This pin hinges one plastic track link to the next on a classroom robot. Students must be able to drive it out with a hand punch, yet it must never creep out in use.

- The hinge is 34 mm wide over its outer knuckles.
- The link that holds the pin has 1.56 mm bores. Its outer knuckles are 3.8 mm long, and their bores are kept within ±0.045 mm.
- The link that turns has 1.7 mm bores.
- The pin enters from one side, through a slit 3.3 mm wide. There is 3 mm of room between the outer knuckle and the track's edge.
- Track pull: up to 19 N, with constant small swings.
- Dust, no oil.
- Two tracks of 54 hinges on each of 1,000 robots: 108,000 a year.

If the pin gripped along its whole length, students could hardly drive it out. So the 1.5 mm shank slides through every bore, and only a short knurl under the head holds.

The knurl is 1.65 mm over its crests, +0.035/0, and 2.5 mm long, so it stays within the first 3.8 mm knuckle. Against the bore's limits it is 0.045 to 0.17 mm tight: it always bites. The force to push it out is still to be tested.

The head is 2.8 mm across and 0.8 mm high. It passes the slit and sits well inside the track's edge. Below it the pin is 33.5 mm long, half a millimetre short of the far face, so nothing sticks out. A tapered tip finds the bores.

Heading from 304 wire wastes very little metal and suits the quantity. The stainless surface stays smooth in the plastic without oil.

The model, in build123d:

```python
"""Track pin."""

from build123d import *

PIN_D = 1.5
PIN_L = 33.5
PIN_HEAD = (2.8, 0.8)
PIN_HEAD_R = 0.3
PIN_POINT = (0.9, 0.8)  # diameter of the tip, length
PIN_KNURL = (1.65, 2.5)  # over the crests, length; they alone grip, in the outer knuckle, and a hand punch must drive any pin out
PIN_KNURL_LEAD = 0.2
UP = (Align.CENTER, Align.CENTER, Align.MIN)


def pin_shank():
    """Radius and height, from the tip up to the head."""
    return [(PIN_POINT[0] / 2, -PIN_L), (PIN_D / 2, PIN_POINT[1] - PIN_L), (PIN_D / 2, -PIN_KNURL[1] - PIN_KNURL_LEAD),
            (PIN_KNURL[0] / 2, -PIN_KNURL[1]), (PIN_KNURL[0] / 2, 0)]


with BuildPart() as pin:
    with BuildSketch(Plane.XZ):
        Polygon((0, 0), (0, -PIN_L), *pin_shank(), align=None)
    revolve(axis=Axis.Z)
    Cylinder(PIN_HEAD[0] / 2, PIN_HEAD[1], align=UP)
    fillet(pin.edges().sort_by(Axis.Z)[-1], PIN_HEAD_R)

result = pin.part
```
